- 960 a year, for sea water at 3 MPa.
- Closes the rear of a cylindrical lamp body, 38.5 mm across with a 24 mm bore.
- The body's end face has an O-ring groove from 25.5 to 29.5 mm diameter, and four M2 threads on a 33.5 mm circle.
- A cable gland screws in from outside, 6.5 mm off the axis. It has an M8 × 1 thread 6 mm long and a 13 mm flange that seals on the outer face.
- The cap goes on without turning, since the cable is already plugged in.
- Inside the bore, no more than 2 mm of depth is free.

The gland sets the thickness: its thread wants 6 mm of metal. A plate that thick all over is not needed for pressure, so the cap is 4.5 mm with a 1.5 mm spigot in the middle. The spigot is 23.9 mm across. It completes the thread and also centres the cap in the 24 mm bore.

Over that bore a plain 4.5 mm disc sees 1.25 × 3 × 12²/4.5² = 27 MPa. Doubled for the gland's hole it is still far below the yield of 6061-T6.

The ring round the spigot stays flat, because it presses on the body's O-ring. Four plain 2.2 mm holes take the screws, so the cap is drawn straight down and the cable does not twist. It is turned from bar, drilled, tapped M8 × 1 for the gland and anodised.

CAD program (CadQuery, mm):

```python
"""Lamp cap. z = 0 is its outer face."""

import cadquery as cq

EDGE_BREAK = 0.3
LAMP_D = 38.5
LAMP_PCD = 33.5
LAMP_CAP_T = 4.5
DRIVER_BORE = 24
LAMP_SPIGOT = 1.5
GLAND_Y = 6.5
GLAND_D = 8
LAMP_SCREW_HOLE = 2.2

LAMP_PILOT = DRIVER_BORE - 0.1

r, pilot, high = LAMP_D / 2, LAMP_PILOT / 2, LAMP_CAP_T + LAMP_SPIGOT
lid = (
    cq.Workplane("XZ")
    .polyline([
        (0, 0),
        (r - EDGE_BREAK, 0),
        (r, EDGE_BREAK),
        (r, LAMP_CAP_T),
        (pilot, LAMP_CAP_T),
        (pilot, high - EDGE_BREAK),
        (pilot - EDGE_BREAK, high),
        (0, high),
    ])
    .close()
    .revolve(360, (0, 0, 0), (0, 1, 0))
    .copyWorkplane(cq.Workplane("XY"))
    .polarArray(LAMP_PCD / 2, 45, 360, 4)
    .circle(LAMP_SCREW_HOLE / 2)
    .cutThruAll()
    .copyWorkplane(cq.Workplane("XY"))
    .moveTo(0, GLAND_Y)
    .circle(GLAND_D / 2)
    .cutThruAll()
)

result = lid
```
